Side of a swinging arm carrying a driven wheel under a bed. Datum: axle; x forward, z up, mm.

**Inside**
- Bearing carrier: 47 pilot at (0, 0); M3 on 58 circle at 40°, 160°, 280°.
- Cross bars: 7.95 pilots, 2.5 long, at (−145, 70), (−108, 75), (70, 45). M6 screw at (−2, 85.5).
- Lift motor: M5 at (−26.4, 80.6), (−80.2, 60.8), (−63.2, 43.8).
- Fixed cheeks stand 1.25 away as the arm swings.

**Outside**
- Drive motor: 7.95 pilots, radius 45, at 30°, 150°, 270°.
- Brackets: M3 at (−115, 137), (−117.2, 121.2), (−35, 98.3), (−49.4, 91.5).
- Switch nose 6.5 at (−67, 91.8).
- 12 mm grommets at (59, 57), (−49, 34.5).

Loads: 500 N radial and 420 N sideways at axle, 1.3 kN at (−108, 75), 17 N m from drive motor. Wet cleaning. 3,000 yearly.

Many neighbours meet on one flat face, so this is a sheet part: 3 mm S355MC, laser cut, with lips and bead pressed, then zinc plated. This cold-forming grade bears the lips' tight 2 mm inside radius, where ordinary S355 could crack. Its outline is 258 × 147 mm before the corners are rounded.

Flat sheet would flex under a sideways shove. Three 8 mm lips and a 15 mm wide bead stiffen it. All of them point outward, because the cheeks pass only 1.25 mm from the inner face. Each lip ends in a 3 mm relief with a round end, so that no crack starts at the bend.

The six pilots sit in reamed 8 mm holes. They locate the bars and the motor and take shear, including the 1.3 kN, without relying on screw friction. Each hole is chamfered on the side where its pilot enters. The 2.5 mm pilots end inside the 3 mm sheet, so screw heads clamp on the plate.

M3 holes are tapped straight through the sheet. The carrier's opening is 47.2 mm, with six small notches round it.

The model, in CadQuery:

```python
"""Near plate.

The origin is on the axle, in the inner face, and z points outward. x runs along the top edge, which slopes 25.5 degrees down
toward the front. Hole positions are entered as the brief's (x, z) and turned into this frame; outline, lips and bead are given in it.
"""

import math
import cadquery as cq

PIVOT = (-145, 70)
STOP_BAR = (-108, 75)
NOSE_BAR = (70, 45)
CROSS_SHAFT = (-2, 85.5)
LIFT = (-42, 82)  # the lift crank's axis
SHEET = 3
PLATE_SLOPE = 25.5
PLATE_REAR, PLATE_FRONT, PLATE_TOP = -201, 57, 90
PLATE_CORNERS = {(PLATE_FRONT, PLATE_TOP): 18, (PLATE_REAR, PLATE_TOP): 12, (PLATE_REAR, -PLATE_FRONT): 40, (PLATE_FRONT, -PLATE_FRONT): PLATE_FRONT}
LIP_R, LIP_H, LIP_RELIEF = 2, 8, 3
LIPS = [(0, PLATE_FRONT, 4, 68), (90, PLATE_TOP, -33, 185), (180, -PLATE_REAR, -74, 12)]  # facing, distance, from, to
BEAD_FROM, BEAD_TO, BEAD_Y, BEAD_HALF, BEAD_FLANK, BEAD_H, BEAD_R = -147, -22, 42, 7.5, 4, 2.5, 1.5
PLATE_HOLE, PLATE_HOLE_D, GROMMETS, GROMMET_D = (15, 80), 10, [(59, 57), (-49, 34.5)], 12
NOTCH_W, NOTCH_R, NOTCH_TURN = 5, 26, 15
PLATE_THREAD = 3  # tapped through the plates
CLEAR = {3: 3.4, 4: 4.5, 5: 5.5, 6: 6.6, 8: 9}  # clearance holes
BAR_THREAD = 6
PILOT_HOLE = 8
PILOT_LEAD = 0.4
LIFT_TURN = 45
LIFT_FEET = [(10, -12), (-42, 12), (-42, -12)]
THIN = 2
PLUG_AT = (-126, 130.5)
PLUG_TURN = -8
PLUG_SCREWS = [(10, 8), (10, -8)]
SWITCH_AT = (-60, 94.5)
SWITCH_TURN = -16
SWITCH_SCREWS = [(23, 10.5), (11, 0)]
SENSOR = (16, 20, 8)
SENSOR_NOSE = (6.5, 4, -4.5)
CARRIER_PILOT = 47
CARRIER_PCD = 58
CARRIER_TURN = 40
LEG_R = 45
LEG_ANGLES = (30, 150, 270)


def polar(r, angle):
    return r * math.cos(math.radians(angle)), r * math.sin(math.radians(angle))


def turned(point, angle, at=(0, 0)):
    c, s = polar(1, angle)
    return at[0] + c * point[0] - s * point[1], at[1] + s * point[0] + c * point[1]


def outline(corners):
    """A closed outline from (point, radius) corners."""
    points = [point for point, _ in corners]
    sketch = cq.Sketch().polygon(points + points[:1])
    for point, radius in corners:
        if radius:
            sketch = sketch.vertices(cq.selectors.NearestToPointSelector((*point, 0))).fillet(radius).reset()
    return sketch


LEGS = [polar(LEG_R, a) for a in LEG_ANGLES]
CARRIER_SCREWS = [polar(CARRIER_PCD / 2, CARRIER_TURN + a) for a in (0, 120, 240)]
SENSOR_WINDOW = turned((-THIN - SENSOR[2] / 2, SENSOR_NOSE[2]), SWITCH_TURN, SWITCH_AT)


def plate_holes():
    """The plate's plain and tapped holes as {(x, y): diameter}, and the pilots' holes as {(x, y): z of the mouth}, in its own frame."""
    plain = {PLATE_HOLE: PLATE_HOLE_D, CROSS_SHAFT: CLEAR[BAR_THREAD], SENSOR_WINDOW: 8.5}
    plain |= {p: GROMMET_D for p in GROMMETS} | {turned(p, LIFT_TURN, LIFT): CLEAR[5] for p in LIFT_FEET}
    pilots = {p: 0 for p in (PIVOT, STOP_BAR, NOSE_BAR)} | {p: SHEET for p in LEGS}
    tapped = {p: PLATE_THREAD for p in CARRIER_SCREWS}
    tapped |= {turned(p, PLUG_TURN, PLUG_AT): PLATE_THREAD for p in PLUG_SCREWS}
    tapped |= {turned(p, SWITCH_TURN, SWITCH_AT): PLATE_THREAD for p in SWITCH_SCREWS}
    return [{turned(p, PLATE_SLOPE): d for p, d in holes.items()} for holes in (plain, tapped, pilots)]


def carrier_opening():
    return (
        cq.Workplane("XY")
        .circle(CARRIER_PILOT / 2 + 0.1)
        .extrude(SHEET)
        .polarArray(NOTCH_R / 2, NOTCH_TURN + PLATE_SLOPE - 20, 360, 6)
        .box(NOTCH_R, NOTCH_W, SHEET, centered=(True, True, False))
    )


def plate_flat():
    """What stays flat of a side plate: its outline, less the lips and their reliefs."""
    flat = cq.Workplane("XY").polyline(list(PLATE_CORNERS)).close().extrude(SHEET)
    for corner, radius in PLATE_CORNERS.items():
        flat = flat.edges(cq.selectors.NearestToPointSelector((*corner, SHEET / 2))).fillet(radius)
    for facing, edge, start, end in LIPS:
        root = edge - LIP_R - SHEET
        # the reliefs end round, past the bend, so that no crack starts at a lip's root
        relief = (
            cq.Workplane("XY")
            .moveTo(root + 10, start - LIP_RELIEF)
            .lineTo(root, start - LIP_RELIEF)
            .threePointArc((root - LIP_RELIEF / 2, start - LIP_RELIEF / 2), (root, start))
            .lineTo(root, end)
            .threePointArc((root - LIP_RELIEF / 2, end + LIP_RELIEF / 2), (root, end + LIP_RELIEF))
            .lineTo(root + 10, end + LIP_RELIEF)
            .close()
            .extrude(SHEET)
        )
        flat = flat.cut(relief.rotate((0, 0, 0), (0, 0, 1), facing))
    return flat


def lip(facing, edge, start, end):
    """A square bend that starts on the sheet's underside and rises to LIP_H."""
    outer = LIP_R + SHEET
    c, s = polar(1, 45)
    return (
        cq.Workplane("XZ", origin=(edge - outer, end, 0))
        .moveTo(0, 0)
        .threePointArc((outer * s, outer * (1 - c)), (outer, outer))
        .lineTo(outer, LIP_H)
        .lineTo(LIP_R, LIP_H)
        .lineTo(LIP_R, outer)
        .threePointArc((LIP_R * s, outer - LIP_R * c), (0, SHEET))
        .close()
        .extrude(end - start)
        .rotate((0, 0, 0), (0, 0, 1), facing)
    )


def bead(outer):
    """The stiffening bead, up to its outer or its inner skin."""
    z = SHEET * outer
    half = BEAD_HALF - (0 if outer else SHEET * math.tan(math.atan2(BEAD_H, BEAD_FLANK) / 2))
    foot, crest = (BEAD_R, BEAD_R + SHEET) if outer else (BEAD_R + SHEET, BEAD_R)
    flank = [((half + 2, z - 1), 0), ((half + 2, z), 0), ((half, z), foot), ((half - BEAD_FLANK, z + BEAD_H), crest)]
    whole = flank + [((-r, h), f) for (r, h), f in flank[::-1]]
    bump = cq.Workplane("YZ", origin=(BEAD_FROM, BEAD_Y, 0)).placeSketch(outline(whole)).extrude(BEAD_TO - BEAD_FROM)
    end = outline(flank + [((0, z + BEAD_H), 0), ((0, z - 1), 0)])
    for x, way in ((BEAD_FROM, 1), (BEAD_TO, -1)):
        plane = cq.Plane((x, BEAD_Y, 0), (0, way, 0), (way, 0, 0))
        bump = bump.union(cq.Workplane(plane).placeSketch(end).revolve(180, (0, 0, 0), (0, 1, 0)))
    return bump


plate = plate_flat()
for facing, edge, start, end in LIPS:
    plate = plate.union(lip(facing, edge, start, end))
plate = plate.union(bead(True)).cut(bead(False)).cut(carrier_opening())

plain, tapped, pilots = plate_holes()
for at, d in (plain | tapped).items():
    plate = plate.cut(cq.Workplane("XY", origin=(*at, -SHEET)).circle(d / 2).extrude(2 * SHEET))
for at, z in pilots.items():
    mouth = cq.Workplane(cq.Plane((*at, z), (1, 0, 0), (0, 0, 1 if z else -1)))
    plate = plate.copyWorkplane(mouth).cskHole(PILOT_HOLE, PILOT_HOLE + 2 * PILOT_LEAD, 90)

result = plate
```
